A rack server is pulled out on its slides by a folding handle at each front corner. This part carries the lower pivot of the right-hand handle.

Datum: x outward from the chassis side wall, y back from the chassis front, z up from its underside, in mm.

- Pivot axis: upright at x = 11, y = 8. The pin has a 4 mm shoulder that stands on the part and a 3 mm shank that passes through it.
- The handle's underside sweeps at z = 23.2 through 90 degrees.
- The wall has 3.1 mm holes at z = 11, y = 23 and 37.
- A panel flange covers the wall as far back as y = 15.
- The rack post's front face is at y = 30. Behind it, only 8 mm beside the wall is free.
- Load: 75 N forward at the pivot, 2.5 mm above the part.
- 2,000 a year.

The pivot sits ahead of the only free wall, so the part has to reach both outward and forward. I bend it from 2 mm galvanised steel: an upright leg on the wall and a flat top at z = 23.1, just under the handle.

The leg starts at y = 16, behind the panel flange, and runs to y = 44 to take both rivets. The top stops at y = 29, in front of the rack post; behind that only the 2 mm leg continues. A tongue 12.5 mm wide runs forward to y = 2 and holds the pivot.

The pull acts 3.5 mm above the middle of the sheet. At the pivot hole 9.4 mm of width remains, so the stress there is 75 x 3.5 / (9.4 x 2² / 6) = 42 MPa, low for this steel. Laser cutting and one bend make it without special tooling.

The part in OpenSCAD (millimetres):

```openscad
// Right lower bracket. Here x = 0 is the middle of the chassis, and the side wall's outer face is at x = 216.

$fn = 96;

BRACKET_T = 2;
TUB_X = 216;
RIVET_HOLE = 3.1;
PIVOT = [227, 8];
HANDLE_Z = 86.5;
HANDLE_H = 127;
EAR_Y = 30;
LOWER_TOP = HANDLE_Z - HANDLE_H / 2 + 0.1;
LOWER_RIVETS = [[23, 11], [37, 11]];

t = BRACKET_T;
top = LOWER_TOP;
inner_r = t;
outer_r = 2 * t;
eps = 0.01;

// Quarter arc about the centre of the bend, from angle a0 to a1
function bend(r, a0, a1, n = $fn / 4) = [
    for (i = [0 : n])
        let (a = a0 + (a1 - a0) * i / n)
        [TUB_X + outer_r + r * cos(a), top - outer_r + r * sin(a)]
];

module bracket() {
    translate([0, EAR_Y - 1, 0])
        rotate([90, 0, 0])
            linear_extrude(EAR_Y - 1 - 16)
                polygon(concat(
                    [[TUB_X, 5]],
                    bend(outer_r, 180, 90),
                    [[235, top], [235, top - t]],
                    bend(inner_r, 90, 180),
                    [[TUB_X + t, 5]]
                ));
}

module rivet_flange() {
    translate([TUB_X, 16, 5])
        cube([t, 44 - 16, top - 6 - 5]);
}

module pivot_flange() {
    translate([TUB_X + 6.5, 2, top - t])
        cube([235 - (TUB_X + 6.5), 20 - 2, t]);
}

module rivet_holes() {
    for (p = LOWER_RIVETS)
        translate([TUB_X - eps, p[0], p[1]])
            rotate([0, 90, 0])
                cylinder(d = RIVET_HOLE, h = t + 2 * eps);
}

module pivot_hole() {
    translate([PIVOT[0], PIVOT[1], 0])
        cylinder(d = RIVET_HOLE, h = top + eps);
}

difference() {
    union() {
        bracket();
        rivet_flange();
        pivot_flange();
    }
    rivet_holes();
    pivot_hole();
}
```
